Two small service lids on a robot, one on the forearm and one over a battery, need the same seal. Each lid is aluminium sheet, only 2 mm thick, 72 × 84 mm with 5 mm corners.

From the lid's centre, four M4 screws stand at (±30, ±36) mm. The lid covers a window of 48 × 66 mm with 10 mm corners in a flat metal face. There is no other support between the screws, so the lid must not bow when they are tightened.

Outside there is coolant splash and dust, without pressure. The lids are opened for service and closed again by hand. With two on each robot, we use 800 a year.

The thin lid decides the material. Solid rubber squeezed by a fifth pushes back with roughly 1 MPa, and would bow a 2 mm sheet between screws 60 and 72 mm apart. Closed-cell nitrile sponge of 35 to 63 kPa at a quarter's squeeze needs about a tenth of that or less when fitted, and its closed cells still hold back splash.

Soft sponge needs more travel to fill small errors, so it is 2 mm thick and fitted at 1.25 mm.

Nothing solid stops the screws at that thickness, and an M4 driven tight would crush the sponge at the corners and bow the lid. So bring all four heads down until the lid just touches the sponge, then give each screw one full turn, a quarter at a time and crosswise. The thread's pitch of 0.7 mm leaves 1.3 mm, near enough. The screws are then barely loaded, so fresh removable threadlocker must hold them at each closing.

The outline is the lid's. The inner window is 47 × 65 mm and stands 0.5 mm into the opening on each side, so the whole land is covered. That gives bands of 12.5 and 9.5 mm, wide enough for the 4.5 mm screw holes. A steel-rule die cuts the sheet.

CAD program (CadQuery, mm):

```python
"""Lid gasket. Of soft closed-cell sponge."""

import cadquery as cq

SPONGE = 2
CLEAR = {2.5: 2.9, 3: 3.4, 4: 4.5, 5: 5.5, 6: 6.6, 8: 9, 10: 11, 12: 13.5, 16: 17.5}


def corners(x, y):
    return [(x, y), (-x, y), (-x, -y), (x, -y)]


LID_SIZE = (72, 84)
LID_WINDOW = (48, 66)
LID_HOLES = corners(30, 36)


def centred(width, height, r, inset=0.0):
    """A sponge-thick plate with round corners, its sides moved in by inset."""
    return (
        cq.Workplane("XY")
        .rect(width - 2 * inset, height - 2 * inset)
        .extrude(thickness)
        .edges("|Z")
        .fillet(r - inset)
    )


points = LID_HOLES
screw = 4
thickness = SPONGE

rim = centred(*LID_SIZE, 5)
hollow = centred(*LID_WINDOW, 10, 0.5)

result = (
    rim.cut(hollow)
    .faces(">Z")
    .workplane(origin=(0, 0, 0))
    .pushPoints(points)
    .hole(CLEAR[screw])
)
```
